Under the cross slide of a microscope's stage goes a rack that carries the specimen 35 mm to each side of centre. Measure from the axis of the pinion that drives it, with the slide centred. The pinion has 18 teeth, module 0.5 and 20°, thinned by 0.05 mm for backlash, and its face lies 0.2 to 3.8 mm below the slide's underside. The slide has two M2 threads, 31 mm left and 31 mm right, 8.5 mm behind the axis, and ends 39 mm to the right. The rack travels in a channel of the plate below, which spans 3.5 to 12 mm behind the axis, is 2.7 mm deep from the slide's underside, and is closed 79 mm to the left. Fingers can twist the pinion with 200 N mm at a stop. The stage is greased and sees the odd splash; 20,000 racks a year.

The shallow channel decides the section. The bar is 2.5 mm thick, which leaves 0.2 mm under it, and 7.5 mm wide, with 0.5 mm free at each side. The M2 screws therefore have to be countersunk from below, so that no head drags on the channel's floor.

The rack is 79 mm long, from 40 mm left to 39 mm right. It outruns the travel by 5 and 4 mm, stays flush with the slide's right end, and stops 4 mm short of the channel's closed end at full travel.

The pitch line is 4.5 mm from the pinion's axis, so a 200 N mm twist puts 44 N on the teeth. They meet over 2.3 mm: 44 / (2.3 x 0.5 x 0.48) = 80 MPa on a single tooth, which brass takes. Brass bar, sawn, toothed and drilled, needs no coating against splashes.

The model, in FreeCAD:

```python
"""X rack, with the slide centred.

The origin is on the microscope's light axis at bench height; x points to the user, y to the right and z up.
The pinion's axis is at x = -36, y = 55, and the slide's underside at z = 147.01.
"""

from math import pi, radians, tan
import FreeCAD as App
import Part
from FreeCAD import Vector


def tand(angle):
    return tan(radians(angle))


FILM = 0.01
MODULE = 0.5
CROSS_Z = 147
CROSS_ENDS = (-40, 94)
CONTROL = (-36, 55)
X_TEETH = 18
X_RACK_SCREWS = [(-44.5, 24), (-44.5, 86)]


def rack_gaps(count, at, height, backlash):
    """The gaps of a rack along y; the pitch line runs through at and the teeth point to +x."""
    half = lambda h: MODULE * pi / 4 + backlash / 2 + h * tand(20)
    corners = [(side * half(h), h) for side, h in ((-1, MODULE + 0.1), (-1, -1.25 * MODULE), (1, -1.25 * MODULE), (1, MODULE + 0.1))]
    points = [at + Vector(h, y, -1) for y, h in corners]
    gap = Part.Face(Part.makePolygon(points + points[:1])).extrude(Vector(0, 0, height + 2))
    return [gap.translated(Vector(0, k * MODULE * pi, 0)) for k in range(-count, count + 1)]


def countersunk_hole(d, at, depth, countersink):
    """A drill upwards from at, with a 90 degree countersink at its mouth."""
    sink = Part.makeCone(countersink / 2, d / 2, (countersink - d) / 2, at)
    return sink.fuse(Part.makeCylinder(d / 2, depth, at))


X_PITCH_X = CONTROL[0] - MODULE * X_TEETH / 2
X_RACK_Z = (CROSS_Z + FILM - 2.5, CROSS_Z + FILM)
STAGE_BACKLASH = 0  # the rack has full teeth; the pinion alone is thinned
X_RACK = (X_PITCH_X + MODULE - 7.5, X_PITCH_X + MODULE, 15, CROSS_ENDS[1])

x0, x1, y0, y1 = X_RACK
z0, z1 = X_RACK_Z
rack = Part.makeBox(x1 - x0, y1 - y0, z1 - z0, Vector(x0, y0, z0))
rack = rack.cut(rack_gaps(26, Vector(X_PITCH_X, CONTROL[1], z0), z1 - z0, STAGE_BACKLASH))
for x, y in X_RACK_SCREWS:
    rack = rack.cut(countersunk_hole(2.2, Vector(x, y, z0), 6, countersink=4.6))

result = rack
Part.show(result)
```
